Design the first pinion of a small servo's gear train. Heights are from the motor's front face.

- It is pressed on a plain 1.5 mm steel motor shaft that ends at 4.2 mm, and must hold without glue or key.
- It drives a 60-tooth steel wheel: module 0.25, 20°, profile shift -0.4, teeth thinned by 0.05 mm for the whole mesh's backlash, 8.75 mm between axes, face from 3.1 to 4.1 mm. The ratio is 6:1.
- Torque up to 14 mN·m at stall; up to 16,500 rpm.
- Room: the motor's boss ends at 1.2 mm, and the pocket round the pinion is 4 mm across and closed at 4.5 mm.
- Greased; 100,000 a year.

A ratio of 6 to a 60-tooth wheel means ten teeth. Unshifted they would be undercut, so they get a shift of +0.4, which also balances the wheel's -0.4 and keeps the 8.75 mm centres. The tips come to 3.2 mm, inside the pocket.

Over a 1.5 mm shaft only 0.3 mm of rim is left under the teeth. The bore is 0.015 mm under the shaft, a stretch of 1%, which could crack a hard steel rim; brass yields and keeps its grip. The load allows brass: 14 mN·m / 1.25 mm is 11 N.

The teeth run the full length, so the pinion is parted off drawn pinion wire, faced and drilled, and its bore is broached. It is 2.2 mm long although the wheel is 1.0 mm wide; the rest is grip on the shaft. A 0.2 mm chamfer on the teeth's upper ends helps the wheel into mesh.

The part in CadQuery (millimetres):

```python
"""Motor pinion. Drawn brass, whose thin rim stretches on the motor's shaft without cracking.

z = 0 is the pinion's lower end, 2 mm above the motor's front face.
"""

import math
import cadquery as cq

LEAD_IN = 0.3  # chamfer, begun GEAR_BREAK outside the tips: 0.2 on the teeth
STAGES = [
    (0.25, 10, 60, 0.4, -0.4, 0, 0.05),
    (0.3, 11, 50, 0.35, -0.2, 0.01, 0.03),
    (0.4, 11, 35, 0.3, -0.3, 0.01, 0.03),
    (0.5, 11, 33, 0.3, -0.3, 0.01, 0.01),
]
PRESSURE_ANGLE, ROOT_ROUND = 20, 0.2  # the round's height is in modules
PINIONS = [dict(module=m, teeth=z, shift=x, backlash=j) for m, z, _, x, _, j, _ in STAGES]
GEAR_BREAK = 0.1
PINION_PRESS = 0.015
MOTOR_PINION_H = 2.2
MOTOR_SHAFT_D = 1.5


def tip_d(gear):
    return gear["module"] * (gear["teeth"] + 2 + 2 * gear["shift"])


def polar(radius, angle):
    return radius * math.cos(angle), radius * math.sin(angle)


def involute_teeth(gear):
    """A spur gear's outline, with a tooth on +x."""
    module, teeth, angle = gear["module"], gear["teeth"], math.radians(PRESSURE_ANGLE)
    pitch_r, tip_r = module * teeth / 2, tip_d(gear) / 2
    base_r, root_r = pitch_r * math.cos(angle), tip_r - 2.25 * module
    thickness = module * (math.pi / 2 + 2 * gear["shift"] * math.tan(angle)) - gear["backlash"]

    def half(radius):
        local = math.acos(min(base_r / radius, 1))
        return thickness / (2 * pitch_r) + math.tan(angle) - angle - math.tan(local) + local

    foot_r = root_r + ROOT_ROUND * module
    radii = [foot_r + (tip_r - foot_r) * k / 5 for k in range(6)]
    step = 2 * math.pi / teeth
    outline = cq.Workplane("XY")
    for a in (k * step for k in range(teeth)):
        outline = (
            outline.spline([polar(r, a - half(r)) for r in radii])
            .threePointArc(polar(tip_r, a), polar(tip_r, a + half(tip_r)))
            .spline([polar(r, a + half(r)) for r in reversed(radii)])
            .threePointArc(polar(root_r, a + step / 2), polar(foot_r, a + step - half(foot_r)))
        )
    return outline.close()


bore = cq.Workplane("XY").circle((MOTOR_SHAFT_D - PINION_PRESS) / 2).extrude(MOTOR_PINION_H)

result = (
    cq.Workplane("XY")
    .circle(tip_d(PINIONS[0]) / 2 + GEAR_BREAK)
    .extrude(MOTOR_PINION_H)
    .faces(">Z")
    .edges()
    .chamfer(LEAD_IN)
    .intersect(involute_teeth(PINIONS[0]).extrude(MOTOR_PINION_H))
    .cut(bore)
)
```
